The third shaft of a ball launcher's reduction needs a gear that takes drive from a fine pinion and passes it to a coarse wheel, 4.5:1 each time.

It turns on a fixed 2 mm steel pin between two case bosses 7.1 mm apart. Measured from the first boss, the coarse wheel lies from 0.4 to 4.4 mm: 45 teeth, module 0.8, shift −0.3, at 22 mm centres. The fine pinion lies from 4.7 to 7.6 mm: 10 teeth, module 0.5, shift +0.3, at 13.75 mm centres. Pressure angle is 20° throughout.

The torque through this gear is about 19 mN m in use and 64 mN m in a jam, at up to 132 rpm. The case is closed and greased. The fine centres may open by 0.25 mm at most, from all causes. Annual quantity: 50,000.

Both meshes are given, so they fix a 45-tooth wheel of module 0.5 and a 10-tooth pinion of module 0.8, shifted −0.3 and +0.3 to match their partners. I join them in one acetal moulding, so no joint has to carry the torque.

The pinion is the weak point. In a jam its teeth see 64 mN m / 4 mm = 16 N; over the 4 mm mesh, with a form factor near 0.25, that is 16/(4 × 0.8 × 0.25) = 20 MPa, well within acetal's strength.

The pinion is 4.7 mm long and the wheel 2 mm. Together they fill 6.7 of the 7.1 mm, which leaves 0.2 mm of float each side, and the fine wheel stands 0.5 mm clear of the coarse one. The bore is 2.12 mm. It turns freely on the pin, yet uses only part of the centre allowance. A lead-in helps it onto the pin.

The model, in CadQuery:

```python
"""Slow gear.

z = 0 is the face where pinion and wheel meet, 4.9 mm from the first boss; the pinion points down, toward that boss.
COCK_WHEEL_X and GEAR3_WHEEL_X are places along the shafts, on a scale that has the first boss at 13.6.
"""

import math
import cadquery as cq


def polar(radius, angle):
    return radius * math.cos(math.radians(angle)), radius * math.sin(math.radians(angle))


PINION_TEETH, WHEEL_TEETH, FINE, COARSE, SHIFT = 10, 45, 0.5, 0.8, 0.3
COCK_WHEEL_X = 14
WHEEL_W = 2
GEAR3_WHEEL_X = 18.5
END_PLAY = 0.2
COARSE_PINION_W = GEAR3_WHEEL_X - COCK_WHEEL_X + END_PLAY
GEAR_PIN_D = 2
GEAR_PLAY = 0.12


def teeth(module, count):
    """Involute teeth of 20 degrees, the first on +x; pinions are shifted out and wheels in."""
    shift = SHIFT if count == PINION_TEETH else -SHIFT
    pressure, pitch = math.radians(20), module * count / 2
    base, tip, root = pitch * math.cos(pressure), pitch + module * (1 + shift), pitch - module * (1.25 - shift)
    thick = module * (math.pi / 2 + 2 * shift * math.tan(pressure) - 0.1)

    def half_angle(radius):
        roll = math.acos(min(base / radius, 1))
        return math.degrees(thick / (2 * pitch) + math.tan(pressure) - pressure - math.tan(roll) + roll)

    radii = (base, (base + tip) / 2, tip)
    step = 360 / count
    outline = cq.Workplane("XY").moveTo(*polar(base, -half_angle(base)))
    for k in range(count):
        middle = 360 * k / count
        up = [polar(r, middle - half_angle(r)) for r in radii]
        down = [polar(r, middle + half_angle(r)) for r in radii]
        outline = (
            outline.threePointArc(up[1], up[2])
            .lineTo(*down[2])
            .threePointArc(down[1], down[0])
            .lineTo(*polar(root, middle + half_angle(root)))
            .lineTo(*polar(root, middle + step - half_angle(root)))
        )
        if k < count - 1:
            outline = outline.lineTo(*polar(base, middle + step - half_angle(base)))
    return outline.close()


def bore(z0, z1, diameter):
    """A gear's bore, with a lead-in at its lower end."""
    radius = diameter / 2
    return (
        cq.Workplane("XZ")
        .polyline([(0, z0), (radius + 0.2, z0), (radius, z0 + 0.3), (radius, z1), (0, z1)])
        .close()
        .revolve(360, (0, 0), (0, 1))
    )


module = COARSE
pinion_width = COARSE_PINION_W

result = (
    teeth(FINE, WHEEL_TEETH)
    .extrude(WHEEL_W)
    .union(teeth(module, PINION_TEETH).extrude(-pinion_width))
    .cut(bore(-pinion_width, WHEEL_W, GEAR_PIN_D + GEAR_PLAY))
)
```
